Fitters reach into the body of a palletizing robot near a belt pulley on its horizontal ball screw, and cables hang close by; this part covers the pulley. The pulley's flanges are 98 mm in diameter and its axis is 45 mm in front of a steel wall, through which the belt runs back in a slot 104 mm wide. Measured along the axis from the screw's bearing support, the pulley's flanges begin at 30 mm and the screw head on its end finishes at 86 mm. The wall is 12 mm thick and ends at 84 mm, where the slot runs out of it. Rail beds leave 146 mm of width at the wall. A carriage, its underside 90 mm from the wall, comes from the support's side with a notch 115 mm wide and 8 mm deep; with its buffer pressed home it reaches 31 mm from the support, and the notch's floor 23 mm. No load but a knock; it comes off for belt changes. 200 a year.

The cover has to fit between a turning pulley and a passing carriage, so it must be thin. I make it from 1.5 mm DC01 sheet, laser-cut, bent to a hat, closed with a welded plate at each end and powder-coated.

Its sides and top stay 3 mm off the pulley's flanges. That gives 107 mm outside width, so the carriage's notch passes with 4 mm on each side, and a height of 98.5 mm from the wall. It runs from 26 to 84 mm, which covers both flanges and all but the last 2 mm of the screw head. Open ends would be a hazard: the bearing support stands 26 mm off one, and at the other 32 mm are free beside the flange at the wall, so fingers would reach the belt where it runs onto the pulley. So each end has a plate of the same sheet, welded in flush. The one at the support stops 0.5 mm off the wall, so that the feet seat. Each plate has a slot that is open toward the wall, so that the guard still lifts off, and ends in a half-round about the axis: 56 mm wide for the pulley's 50 mm hub at the support, and 22 mm wide for the 18 mm screw head at the other end. In front of the wall a finger in either slot meets the flat of a flange, not the belt. At the outer end the belt's slot is open at the wall's end, so the outer plate goes on into it, 100 mm wide and 12 mm deep, to the wall's back, and its own slot with it. Behind the wall the belt runs bare, so the drive must be locked off before anyone reaches in there.

Two feet, 19 mm wide, stand on the wall beside the belt's slot. Over them the guard is 145 mm wide and just fits between the rail beds. Four M5 screws hold it, so it comes off from the front without touching the belt.

The part in build123d (millimetres):

```python
"""Reach guard."""

from collections import namedtuple
from math import atan2, cos, degrees, pi, radians, sin
from build123d import *

def polar(centre, radius, angle):
    return centre[0] + radius * cos(radians(angle)), centre[1] + radius * sin(radians(angle))


def grid(xs, ys):
    return [(x, y) for x in xs for y in ys]


def both(size):
    return -size, size


Z = Vector(0, 0, 1)
CLEAR = {3: 3.4, 4: 4.5, 5: 5.5, 6: 6.6, 8: 9, 10: 11, 12: 13.5, 16: 17.5}  # ISO 273
BELT_PITCH = 8
LINK, FOREARM, TAIL, LINK_ANGLE, FOREARM_ANGLE = 1400, 1600, 320, 115, 47.5
HEEL = LINK * TAIL / FOREARM
FOOT_PIN = (-75, 1245)
COUPLER_PIN = polar(FOOT_PIN, TAIL, FOREARM_ANGLE)
LIFT_PIN = polar(COUPLER_PIN, -HEEL, LINK_ANGLE)
SHEET = 1.5
WALL_Y, WALL_T = -115, 12
LIFT_BUFFER_Y = 47
Slide = namedtuple("Slide", "name pin angle travel rail rail_shift screw lead teeth belt support rows buffer strikes")
CARRIAGE_Z, CARRIAGE_T, CARRIAGE_ENDS, NOSE = 6, 19, (-130, 102), 65
REACH = Slide("Reach", FOOT_PIN, 0, (-85, 135), 600, -20, 45, 12, 36, 552, "Fixed support", 2, (41, 60), both(35))
LIFT = Slide("Lift", LIFT_PIN, 90, (-280, 140), 760, -11, 50, 20, 72, 720, "Lift support", 4,
             (LIFT_BUFFER_Y, CARRIAGE_Z + CARRIAGE_T / 2), (CARRIAGE_ENDS[0], NOSE))
SCREW_Z = 70
CENTRE_H = -WALL_Y - SCREW_Z
GUARD_GAP, GUARD_FOOT, REACH_GUARD, LIFT_GUARD = 3, 19, (-84, -26), (-169, -26)  # ends, from the fixed support
HUB_NOTCH, HEAD_NOTCH, TONGUE_W, SEAM = 56, 22, 100, 0.5  # slots of the end plates; their width at the wall; gap to the wall
HANG = (Align.CENTER, Align.CENTER, Align.MAX)


def polygon(*corners):
    """An outline through corners (x, y) or, rounded, (x, y, r)."""
    with BuildSketch() as outline:
        Polygon(*[corner[:2] for corner in corners], align=None)
        for x, y, r in (corner for corner in corners if len(corner) == 3):
            fillet(outline.vertices().sort_by_distance((x, y, 0))[0], r)
    return outline.sketch


def folded(line, t, r):
    """The section of sheet t thick that lies left of a line, bent with inside radius r."""
    ways = [atan2(b[1] - a[1], b[0] - a[0]) for a, b in zip(line, line[1:])]
    right, left = [], []
    for point, before, after in zip(line, ways[:1] + ways, ways + ways[-1:]):
        turn = (after - before + pi) % (2 * pi) - pi
        other = polar(point, t / cos(turn / 2), degrees(before + turn / 2) + 90)
        right.append((*point, r + t * (turn > 0)) if abs(turn) > 1e-6 else point)
        left.append((*other, r + t * (turn < 0)) if abs(turn) > 1e-6 else other)
    return polygon(*right, *left[::-1])


def pad(sketch, start, end, plane=Plane.XY, mode=Mode.ADD):
    extrude(plane.offset(start) * sketch, amount=end - start, dir=plane.z_dir, mode=mode)


def on(points, z):
    return [(x, y, z) for x, y in points]


def mouths(points, out):
    return Locations(*[Plane(point, z_dir=out) for point in points])


def drill(points, out, d, depth):
    """Plain holes, in a face that looks along out."""
    with mouths(points, out):
        Cylinder(d / 2, depth, align=HANG, mode=Mode.SUBTRACT)


def pitch_radius(teeth):
    return teeth * BELT_PITCH / 2 / pi


def flange_radius(teeth):
    return round(pitch_radius(teeth)) + 3


def guard_radius(slide):
    return flange_radius(slide.teeth) + GUARD_GAP + SHEET


def guard_screws(slide):
    start, end = LIFT_GUARD if slide is LIFT else REACH_GUARD
    return grid((start + 18, end - 18), both(guard_radius(slide) + GUARD_FOOT - 7))


def belt_guard(slide, start, end):
    """A hat over the screw's pulley; its feet lie on the wall at z = 0.

    x = 0 is the face of the bearing support, and distances from it count toward -x; y = 0 is at the screw's axis.
    """
    r = guard_radius(slide)
    side = [(r + GUARD_FOOT, SHEET), (r, SHEET), (r, CENTRE_H + r)]
    pad(folded(side + [(-y, z) for y, z in side[::-1]], SHEET, SHEET), start, end, Plane.YZ)
    drill(on(guard_screws(slide), SHEET), Z, CLEAR[5], SHEET)


def notch(width):
    """A slot from behind the wall to the screw's axis, where it ends in a half-round."""
    with BuildSketch() as outline:
        with BuildLine():
            arc = CenterArc((0, CENTRE_H), width / 2, 0, 180)
            Polyline(arc @ 1, (-width / 2, -2 * WALL_T), (width / 2, -2 * WALL_T), arc @ 0)
        make_face()
    return outline.sketch


def guard_end(slide, start, width, low):
    """A plate welded into the hat, down to z = low; its edges end in the middle of the hat's sheet."""
    half, tongue = guard_radius(slide) - SHEET / 2, TONGUE_W / 2
    top, bend = CENTRE_H + half, 1.5 * SHEET
    plate = polygon((-half, SHEET), (-tongue, SHEET), (-tongue, low), (tongue, low), (tongue, SHEET), (half, SHEET), (half, top, bend), (-half, top, bend))
    pad(plate, start, start + SHEET, Plane.YZ)
    pad(notch(width), start, start + SHEET, Plane.YZ, Mode.SUBTRACT)


with BuildPart() as guard:
    belt_guard(REACH, *REACH_GUARD)
    guard_end(REACH, REACH_GUARD[0], HEAD_NOTCH, -WALL_T)  # fills the open end of the belt's slot in the wall
    guard_end(REACH, REACH_GUARD[1] - SHEET, HUB_NOTCH, SEAM)

result = guard.part
```
